FPV camera lenses get scratched in crashes. Design a rim that stands round the lens, comes off by hand when it is worn, and leaves the push-on lens cap usable. No screws, please: there is no room for them.

Distances are from the lens barrel's front end. The barrel is 18 mm in diameter. From 4.0 to 5.7 mm behind the front it has a waist of 17 mm diameter.

The cap is 21.4 mm in diameter and its skirt ends 2.5 mm behind the front. It has two tabs, 6 mm wide, at 20 and 160 degrees, which reach out to a radius of 12.4 mm and lie from 0.8 mm behind the front to 0.4 mm ahead. A rib 0.8 mm wide points straight down. Finger and thumb must be able to get behind the skirt.

The camera tilts in a bay 26.6 mm wide, and nothing may reach further back than 5.9 mm. We need 200 a year.

The waist is the only hold on offer, so the guard is a split cup that springs into it. Its flange is 1.5 mm thick in the 1.7 mm groove, with a 16.8 mm bore that pinches the waist by 0.2 mm. A 0.8 mm chamfer opens the bore to 18.4 mm at the back, so the 18 mm barrel spreads the cup as it is pushed on. A 1.6 mm slit lets it open.

PA12 is springy enough for this, and powder printing makes the undercut cup without a mould.

The wall is 1.5 mm thick and flares to an oval of 25.4 x 27.4 mm, which leaves room round the cap and still swings in the bay. The rim stands 0.8 mm ahead of the barrel and takes the first knock.

Two notches, 6.6 mm wide, clear the cap's tabs. Scallops about 11 mm wide, above and below, go 0.8 mm deeper than the cap's skirt, so the fingers can pull it off. The lower one also takes the cap's rib.

CAD program (build123d, mm):

```python
"""Lens guard. A thin split cup, whose flange springs into the waist of the lens barrel.

Z runs forward from the camera's tilt axis; the barrel's front end lies at z = 14.8. -Y is down.
"""

from build123d import *

FIT = 0.2
BARREL_D = 18
CAP_Z = 12.3
CAP_TOP = 16
TAB_ANGLES = (20, 160)
TAB_W = 6
HOOD_D, HOOD_WALL, HOOD_DROP, HOOD_TOP, HOOD_Z, HOOD_NECK, HOOD_SLIT = 25.4, 1.5, 2, 15.6, 9.2, 20.4, 1.6
WAIST_D = 17
HOOD_PINCH = 0.2
HOOD_LEAD_IN = 0.8  # the flange's chamfer, by which the barrel's end spreads it
FINGER_R, FINGER_Z = 6, 11.5  # the scallops above and below, which reach behind the cap's skirt

def oval(z, inset):
    return Pos(0, -HOOD_DROP / 2, z) * Ellipse(HOOD_D / 2 - inset, (HOOD_D + HOOD_DROP) / 2 - inset)

outside = [Pos(Z=HOOD_Z) * Circle(HOOD_NECK / 2), oval(CAP_Z, 0), oval(HOOD_TOP, 0)]
inside = [Pos(Z=HOOD_Z + HOOD_WALL) * Circle(BARREL_D / 2 + 3 * FIT), oval(CAP_Z + FIT, HOOD_WALL), oval(HOOD_TOP, HOOD_WALL)]
with BuildPart() as hood:
    loft(outside, ruled=True)
    loft(inside, ruled=True, mode=Mode.SUBTRACT)
    Hole((WAIST_D - HOOD_PINCH) / 2)
    chamfer(hood.faces().sort_by(Axis.Z)[0].inner_wires()[0].edges(), HOOD_LEAD_IN)
    for angle in TAB_ANGLES:  # notches for the cap's tabs
        with Locations(Location((0, 0, CAP_TOP - 2.2), angle)):
            Box(HOOD_D, TAB_W + 0.6, 5, align=(Align.MIN, Align.CENTER, Align.MIN), mode=Mode.SUBTRACT)
    with Locations(Location((0, 0, FINGER_Z + FINGER_R), (90, 0, 0))):
        Cylinder(FINGER_R, 2 * HOOD_D, mode=Mode.SUBTRACT)
    Box(HOOD_SLIT, HOOD_D, HOOD_TOP, align=(Align.CENTER, Align.MAX, Align.MIN), mode=Mode.SUBTRACT)

result = hood.part
```
